A small planetary stage needs its fixed internal gear, 400 a year, to hold back 10.4 N m that reverses often, in a grease-filled case. Three planets of 27 teeth, module 0.6 and 20 degrees pressure angle, run on a 13.5 mm radius round a sun of 18 teeth. The gear sits in a steel body with a 48 H7 seat that ends on a shoulder of 42 mm bore; from that shoulder the planets occupy 0.6 to 8.6 mm, and a cover closes against the gear's outer face at 9.5 mm.

The sun and two planets across the middle give 18 + 2 x 27 = 72 teeth. The torque puts 10.4 / (3 x 0.0216) = 160 N on each mesh. I make the gear as a plain ring of 42CrMo4, turned from hollow bar and ground to 9.5 mm. A broach can then pass right through it, which it could not do in a body with a shoulder behind the teeth.

The outside is 48.06 mm, pressed onto the shoulder with retaining compound, and a 0.5 mm chamfer leads it in. Behind the tooth roots 1.7 mm of metal remains, so the press closes the ring a little. I therefore cut the tooth gaps 0.035 mm wider than standard, to keep some backlash once the ring is in place. The tips stand on a 42 mm circle, level with the body's bore.

The model, in CadQuery:

```python
"""Ring gear."""

import math
import cadquery as cq

LEAD_IN = 0.5
MODULE = 0.6
PRESSURE_ANGLE = 20
RING_BACKLASH = 0.035  # the ring gear's gaps are cut wider, as its press fit closes them
SUN_TEETH = 18
PLANET_TEETH = 27
RING_TEETH = SUN_TEETH + 2 * PLANET_TEETH
RING_BORE = MODULE * (RING_TEETH - 2)
RING_Z, RING_END_Z = 25.5, 35
RING_D = 48.06


def polar(r, angle):
    return r * math.cos(angle), r * math.sin(angle)


def flank(teeth, inner, outer, backlash, points=3):
    """Points from the foot to the top of an involute flank, as (radius, angle from the tooth's middle)."""
    pressure = math.radians(PRESSURE_ANGLE)
    base = MODULE * teeth / 2 * math.cos(pressure)
    half = (math.pi / 2 - backlash / MODULE) / teeth + math.tan(pressure) - pressure
    radii = [inner + (outer - inner) * k / (points - 1) for k in range(points)]
    return [(r, half - math.tan(math.acos(base / r)) + math.acos(base / r)) for r in radii]


def gear_outline(teeth, inner, outer, backlash):
    """Involute teeth between two radii, the first on +x."""
    step = 2 * math.pi / teeth
    (_, wide), (middle, mid), (_, narrow) = flank(teeth, inner, outer, backlash)
    outline = cq.Workplane("XY").moveTo(*polar(inner, -wide))
    for k in range(teeth):
        a = k * step
        outline = (
            outline
            .threePointArc(polar(middle, a - mid), polar(outer, a - narrow))
            .threePointArc(polar(outer, a), polar(outer, a + narrow))
            .threePointArc(polar(middle, a + mid), polar(inner, a + wide))
            .threePointArc(polar(inner, a + step / 2), polar(inner, a + step - wide))
        )
    return outline.close()


length = RING_END_Z - RING_Z
teeth = gear_outline(RING_TEETH, RING_BORE / 2, MODULE * (RING_TEETH / 2 + 1.25), -RING_BACKLASH).extrude(length)

result = (
    cq.Workplane("XY")
    .circle(RING_D / 2)
    .extrude(length)
    .faces("<Z")
    .edges()
    .chamfer(LEAD_IN)
    .cut(teeth)
)
```
